- The wall of a chamber that takes gas from a duct and leads it into a blower's inlet; 12 needed a year.
- Datum: the blower's level axis and the outer face of its flat cover.
- Cover: steel, with a central inlet of 194 mm. The wall is welded to its face, and must stay inside a diameter of 760 mm to clear the cover's bolt holes.
- Duct: an upright pipe, 165.1 mm outside with a 6.35 mm wall, comes in from above. Its centre is 166 mm to the right of the axis, as one faces the cover from outside, and 94.6 mm out from the cover's face.
- The far end is closed by a flat plate.
- Pressure: from full vacuum to 1.3 bar gauge, with cooled nitrogen or argon.
- All seams must be vacuum-tight.

The duct comes down well off the axis, and that sets the diameter. Its outer side is 166 + 82.6 = 249 mm from the axis, so the inside radius must be larger. I take 584.2 mm outside and 6.35 mm wall, which gives 285.7 inside and leaves 37 mm beside the pipe.

A round shell suits both vacuum and pressure. At 1.3 bar the hoop stress is only 0.13 × 289 / 6.35 = 6 MPa; the wall is chosen to match the duct's, so that the weld between them joins equal thicknesses.

Vessel plate is rolled and seam-welded. The 165.1 mm opening is bored afterwards, in the round, because a hole cut in the flat would distort in the rolls. Only the upper wall is opened.

The shell is 240 mm long. The opening begins 12 mm from the cover and leaves 63 mm at the far end.

The part in FreeCAD (millimetres):

```python
"""Suction box.

The origin is on the blower's axis, 25.4 mm inside the cover's outer face; y points up, and the box runs from the cover toward -z.
"""

import math
import FreeCAD as App
import Part
from FreeCAD import Vector

T6 = 6.35
T25 = 25.4
DUCT_D = 165.1
HOT_X, HOT_Y = 150, 400
DUCT_YAW = 30
DOWN_ALONG = 1880
DOWN_X, DOWN_Y = HOT_X - DOWN_ALONG * math.cos(math.radians(DUCT_YAW)), HOT_Y + DOWN_ALONG * math.sin(math.radians(DUCT_YAW))
BLOWER_X = -1312
BLOWER_Y = 1220
SUCTION_D = 584.2
SUCTION_L = 240
Y = Vector(0, 1, 0)


def ring(outer, inner, z0, z1):
    base = Vector(0, 0, z0)
    return Part.makeCylinder(outer / 2, z1 - z0, base).cut(Part.makeCylinder(inner / 2, z1 - z0, base))


box = ring(SUCTION_D, SUCTION_D - 2 * T6, -T25 - SUCTION_L, -T25)
duct = Part.makeCylinder(DUCT_D / 2, SUCTION_D, Vector(DOWN_X - BLOWER_X, 0, BLOWER_Y - DOWN_Y), Y)
box = box.cut(duct)

result = box
Part.show(result)
```
